The moving half of a clasp that keeps two wooden trays shut, 30,000 a year. Take the pin as datum: 1.5 mm thick, 3.6 mm off the rails' outer faces, carried in a steel box 8 mm wide whose front is 5.8 mm off the rail and whose far end is 17 mm behind the pin.

On the other tray a 6 mm stud is centred 9 mm ahead of the pin and stands 5 mm off the rail. The 0.8 mm plate round it ends 15.5 mm ahead of the pin. A flat spring's arms, reaching 5.5 mm either side of the middle, lie 1.3 mm from the pin's axis on the rail side when free, and may be pushed back by 1 mm.

A tug puts 50 N between pin and stud. One finger must open it, with 2 to 10 N. It has to stay shut, and also stay swung back clear of the rims. No adjusting at the bench.

Pulling and opening are kept apart: the hasp is a frame pulled along its length and lifted across it. Its window ends 12.5 mm from the pin's axis and the stud's far side is at 12 mm, so it swings over with 0.5 mm to spare at the pin's height. Shut, its edge lies 1.9 mm nearer the rail, and the gap is sqrt(12.5² - 1.9²) - 12 = 0.35 mm. It needs no setting.

It is 0.8 mm mild steel, stamped and folded in a progressive die, then brass plated. The cheeks are folded out of the window's own metal and straddle the box with 0.2 mm a side. Each ends in a cam of 2.3 mm radius with two flats at 1.7 mm. The spring rests on one flat when the hasp is shut and on the other when it is swung back.

The legs are 1.75 mm wide: 50 / (2 x 1.75 x 0.8) = 18 MPa in tension. Bending adds far more, because beside the bar the pull runs 1.775 mm inward of each leg's middle and 0.6 mm to its rail side: 25 x 1.775 / 0.408 + 25 x 0.6 / 0.187 = 109 + 80 MPa. That makes 207 MPa at the window's edge. Mild steel yields at 140 to 280 MPa and tears at 270 or more, so a full tug may strain that edge a little in soft sheet, but won't tear it. A 5 mm lip, bent out by 65 degrees, takes the fingertip, and its heel lands on the stud's plate. I estimate 2.1 to 3.4 N to open; a loose clasp may fall below 2 N.

The part in CadQuery (millimetres):

```python
"""Hasp. A U with a lip for the finger on its bar, and a cheek folded from each side of its window.

The origin lies on the outer face, not on the pin: the pin's axis is at y = 0, z = FACE_OUT (3 mm).
The bar lies toward -Y, and +Z is the rail's side when the hasp is shut.
"""

from math import cos, radians, sin, sqrt
import cadquery as cq

PLATE_T = 0.8
BEND_R, ROOT_R = 0.5, 0.5  # inside the bends, and in punched corners
BOX_W = 8
PIVOT_DROP, PIVOT_OUT = 3.5, 3.6
CLASP_BORE = 1.6
STUD_D = 6
STUD_DROP = 5.5
HASP_W, HASP_T = 14.5, 0.8
CHEEK_IN = BOX_W / 2 + 0.2
CHEEK_OUT = CHEEK_IN + HASP_T
WINDOW_W = 2 * (CHEEK_OUT + BEND_R)
CHEEK_FROM, CHEEK_TO = 3, 11  # the fold, measured from the pin
CAM_R, CAM_FLAT, CAM_ANGLE = 2.3, 1.7, 14
FACE_IN = CAM_FLAT + BEND_R  # from the pin to the two sides of the hasp's face
FACE_OUT = FACE_IN + HASP_T
LIP_ANGLE, LIP_R, LIP_L, LIP_CORNER = 65, 1.2, 5, 2
STUD_PLAY = 0.5  # the window's gap to the stud at the pin's height (0.35 when shut), so that nothing needs setting
WINDOW_L = sqrt((PIVOT_DROP + STUD_DROP + STUD_D / 2 + STUD_PLAY) ** 2 - FACE_IN ** 2)
HASP_SHUT = -19
HASP_L = (PIVOT_OUT + (FACE_OUT + LIP_R) * cos(radians(HASP_SHUT)) - LIP_R - HASP_T - PLATE_T) / sin(radians(-HASP_SHUT))


def cheek_outline():
    """A cheek of the hasp about its pin; the fold lies along y = -CAM_FLAT."""
    c, s = cos(radians(CAM_ANGLE)), sin(radians(CAM_ANGLE))
    half_flat = sqrt(CAM_R ** 2 - CAM_FLAT ** 2)
    return (
        cq.Sketch()
        .segment((-CHEEK_TO, -CAM_FLAT), (half_flat, -CAM_FLAT))
        .arc((half_flat, -CAM_FLAT), (CAM_R, 0.0), (half_flat * c - CAM_FLAT * s, half_flat * s + CAM_FLAT * c))
        .segment((-CHEEK_TO, (CAM_FLAT - CHEEK_TO * s) / c))
        .close()
        .assemble()
        .vertices("not (<X and <Y)")
        .fillet(ROOT_R)
        .reset()
    )


window = (
    cq.Workplane("XY", origin=(0, -WINDOW_L, 0))
    .box(WINDOW_W, WINDOW_L, HASP_T, centered=(True, False, False))
    .edges("|Z and <Y")
    .fillet(ROOT_R)
)
flat = (
    cq.Workplane("XY", origin=(0, -HASP_L, 0))
    .box(HASP_W, HASP_L - CHEEK_FROM, HASP_T, centered=(True, False, False))
    .edges("|Z and >Y")
    .fillet(ROOT_R)
    .cut(window)
)

lip_bend = (
    cq.Workplane("XZ", origin=(0, -HASP_L, -LIP_R))
    .center(0, LIP_R + HASP_T / 2)
    .rect(HASP_W, HASP_T)
    .revolve(LIP_ANGLE, (0, -LIP_R - HASP_T / 2), (1, -LIP_R - HASP_T / 2))
)
lip_plane = cq.Plane(
    origin=(0, -HASP_L, -LIP_R),
    xDir=(1, 0, 0),
    normal=(0, -cos(radians(LIP_ANGLE)), -sin(radians(LIP_ANGLE))),
)
lip = (
    cq.Workplane(lip_plane)
    .center(0, LIP_R + HASP_T / 2)
    .rect(HASP_W, HASP_T)
    .extrude(LIP_L)
    .faces("<Z")
    .edges("not |X")
    .fillet(LIP_CORNER)
)

cheek_bend = (
    cq.Workplane("YZ", origin=(WINDOW_W / 2, 0, 0))
    .moveTo(-CHEEK_TO, 0)
    .rect(CHEEK_TO - CHEEK_FROM, HASP_T, centered=False)
    .revolve(90, (0, HASP_T + BEND_R), (1, HASP_T + BEND_R))
)
cheek = (
    cq.Workplane("YZ", origin=(CHEEK_IN, 0, FACE_OUT))
    .placeSketch(cheek_outline().circle(CLASP_BORE / 2, mode="s"))
    .extrude(HASP_T)
    .union(cheek_bend)
)

hasp = flat.union(lip_bend).union(lip).union(cheek).union(cheek.mirror("YZ"))

result = hasp
```
